The front frame of a benchtop vacuum oven closes the space round the heated chamber, holds the chamber's front end and backs the door's hinges. From the chamber's centre line, its space ends at the cabinet's sides (185 mm left and right), its top (185 up) and a console's ledge (225 down), which has an upstand 8 high, 17 behind the frame's front face; on the right, the cover's lip hangs inside the wall from 171 up. The chamber, 237 square outside with corners rounded to a radius of 14, and at up to 210 °C from a 25 °C room, passes through and puts 140 N on eight M4 studs at (±129, ±70) and (±70, ±129), and four M6 hinge bolts come through the left side, 16.5 behind the front face, 129 and 168 above and below the centre line, with 28 N of pull at one hinge; 500 a year.

Two jobs set the shape: holding a hot chamber, and giving the hinge bolts a thread. The frame is 1 mm DC01 steel, laser cut and folded on a press brake, then welded into the cabinet and powder coated. Its opening is 243 mm square, which keeps the sheet 3 mm off the chamber. The stud holes are 5.5 mm. Each stud lies 147 mm from the centre, so the chamber grows there by 147 x 0.000017 x 185 = 0.46 mm, within the 0.75 mm of clearance. The side flanges are 30 mm deep, as the bolts lie 16.5 mm back, and the left one has 8.7 mm holes for M6 clinch nuts. The top flange needs only 15 mm. The right flange stops 3 mm below the cover's lip, which it would otherwise hit. At the bottom the flanges are cut back to 13 mm, clear of the upstand.

CAD program (build123d, mm):

```python
"""Front frame. About the chamber's axis. Its left flange doubles the side under the hinges, and its lower one is spot welded on the ledge."""

from build123d import *

X, Y, Z = Vector(1, 0, 0), Vector(0, 1, 0), Vector(0, 0, 1)
SIDES = (-1, 1)
CLINCH = {3: (4.2, 6.3, 1.5), 4: (5.4, 7.9, 2), 6: (8.7, 11, 4)}  # hole, body, height
WIDTH = 372
HEIGHT = 572
HALF = WIDTH / 2
SHEET = 1.0  # every bend's inside radius is one thickness
BEND = 2 * SHEET
INSIDE = HALF - SHEET
FRAME_FLANGE = 30
LAP = 15
CONSOLE_Z = 161
UPSTAND_Z = CONSOLE_Z + 8
AXIS_Z = HEIGHT - HALF
ROOM = 229
WALL = 4
WALL_R = 10
SHELL = ROOM + 2 * WALL
FRAME_HOLE = 5.5
FLANGE_STUDS = [p for a in SIDES for b in SIDES for p in ((a * 129, b * 70), (b * 70, a * 129))]
HINGE_Y = -3
HINGE_Z = [AXIS_Z + s * 148.5 for s in SIDES]
BOLT_REACH = 19.5
BOLT_PITCH = 39
BOLT_Z = [z + s * BOLT_PITCH / 2 for z in HINGE_Z for s in SIDES]


def place(origin, z_dir, x_dir=None):
    return Location(Plane(origin=origin, x_dir=x_dir or (Y if abs(z_dir.X) > 0.5 else X), z_dir=z_dir))


def drill(points, way, d, depth):
    with Locations(*[place(p, way) for p in points]):
        Cylinder(d / 2, depth, align=(Align.CENTER, Align.CENTER, Align.MIN), mode=Mode.SUBTRACT)


def block(wide, high, z0, z1, mode=Mode.ADD, at=((0, 0),)):
    with Locations(*[(x, y, (z0 + z1) / 2) for x, y in at]):
        Box(wide, high, z1 - z0, mode=mode)


def outline(*corners):
    """A face through corners (u, v), or (u, v, radius) where one is rounded."""
    turning = sum(a[0] * b[1] - b[0] * a[1] for a, b in zip(corners, corners[1:] + corners[:1]))
    with BuildSketch() as face:
        Polygon(*[c[:2] for c in (corners if turning > 0 else corners[::-1])], align=None)
        for u, v, radius in (c for c in corners if len(c) == 3):
            fillet(face.vertices().sort_by_distance((u, v, 0))[0], radius)
    return face.sketch


def flange(middle, length, out, up, height, t=SHEET, wider=0, mitre=False):
    """A square bend and its leg. middle lies where the two outer faces would meet; out leads off the sheet, up along the leg."""
    half, back = length / 2 + wider, (height - 2 * t) * mitre
    with BuildPart() as leg:
        with BuildSketch(Plane(Vector(middle) + (up - out) * 2 * t, x_dir=out, z_dir=up.cross(out))):
            Circle(2 * t)
            Circle(t, mode=Mode.SUBTRACT)
            Rectangle(2 * t, 2 * t, align=Align.MIN, mode=Mode.INTERSECT)
        extrude(amount=length / 2, both=True)
        face = outline((-half, 2 * t), (half, 2 * t), (half - back, height), (back - half, height))
        extrude(Plane(middle, x_dir=up.cross(out), z_dir=out) * face, t, dir=-out)
    return leg.part


low = CONSOLE_Z - AXIS_Z
with BuildPart() as frame:
    block(2 * (INSIDE - BEND), SHEET, low + BEND, INSIDE - BEND, at=[(0, SHEET / 2)])
    for s, high in ((-1, INSIDE), (1, INSIDE - LAP)):
        add(flange((s * INSIDE, 0, (low + high) / 2), high - low - 2 * BEND, X * s, Y, FRAME_FLANGE))
    for s, z in ((-1, low), (1, INSIDE)):
        add(flange((0, 0, z), 2 * (INSIDE - BEND), Z * s, Y, LAP))
    # The side flanges pass over the ledge's upstand
    block(WIDTH, FRAME_FLANGE, low, UPSTAND_Z + 3 - AXIS_Z, Mode.SUBTRACT, [(0, LAP - 2 + FRAME_FLANGE / 2)])
    with BuildSketch(Plane.XZ):
        RectangleRounded(SHELL + 6, SHELL + 6, WALL_R + WALL + 3)
    extrude(amount=-SHEET, mode=Mode.SUBTRACT)
    drill([(x, 0, z) for x, z in FLANGE_STUDS], Y, FRAME_HOLE, SHEET)
    drill([(-INSIDE, HINGE_Y + BOLT_REACH, z - AXIS_Z) for z in BOLT_Z], X, CLINCH[6][0], SHEET)

result = frame.part
```
